A servo motor's front ball bearing, 25 × 52 × 15 mm, sits in an aluminium hub and must be held there from behind. The bearing's rear face is the datum. The hub is 74 mm across; its end face lies 0.2 mm ahead of the datum and has four M3 threads on a 60 mm circle. A 32 mm shaft turns through the middle.

Copper windings begin 6 mm behind the datum and need 2.5 mm of air to any earthed metal. The piece holds the bearing's outer ring when the shaft is pushed rearward with 150 N or knocked in handling, and must not touch the inner ring. It lives in dry, warm air inside the motor. 1,000 are made each year.

It is a flat ring, so I laser cut it from 3 mm S235 and zinc plate it.

The outside matches the hub at 74 mm. The bore is 45 mm, which reaches over the outer ring only and leaves 6.5 mm round the shaft.

The plate lands on the bearing and not on the hub, thanks to the 0.2 mm step, so the screws' force goes into the ring. An M3 screw at 0.5 N m pulls with about 830 N, so four give 3.3 kN against the 150 N push.

Thickness is limited by the winding. At 3 mm the plate leaves 3 mm to the copper, but only if no screw head stands up. The four 3.4 mm holes are therefore countersunk to 6.72 mm for flush heads. The countersink is 1.7 mm deep and leaves 1.3 mm of plain hole below it.

CAD program (build123d, mm):

```python
"""Bearing retainer. Clamps the front bearing's outer ring against its shoulder."""

import math
from build123d import *

RELIEF_D = 45
HUB_D = 74
RETAINER_T = 3
RETAINER_CIRCLE = 60
SUNK_HEAD = 6.72
SMALL_HOLE = 3.4
BASE = (Align.CENTER, Align.CENTER, Align.MIN)
CUT = Mode.SUBTRACT


def polar(radius, angle):
    return radius * math.cos(math.radians(angle)), radius * math.sin(math.radians(angle))


RETAINER_SCREWS = [polar(RETAINER_CIRCLE / 2, 45 + 90 * i) for i in range(4)]


def round_step(d, start, end, mode=Mode.ADD, at=((0, 0),)):
    """A cylinder along Z in the part that is being built."""
    with Locations(*[(x, y, start) for x, y in at]):
        Cylinder(d / 2, end - start, align=BASE, mode=mode)


def taper(d_start, d_end, start, end, mode=Mode.ADD, at=((0, 0),)):
    with Locations(*[(x, y, start) for x, y in at]):
        Cone(d_start / 2, d_end / 2, end - start, align=BASE, mode=mode)


with BuildPart() as retainer:
    round_step(HUB_D, 0, RETAINER_T)
    round_step(RELIEF_D, 0, RETAINER_T, CUT)
    round_step(SMALL_HOLE, 0, RETAINER_T, CUT, RETAINER_SCREWS)
    taper(SMALL_HOLE, SUNK_HEAD, RETAINER_T - (SUNK_HEAD - SMALL_HOLE) / 2, RETAINER_T, CUT, RETAINER_SCREWS)

result = retainer.part
```
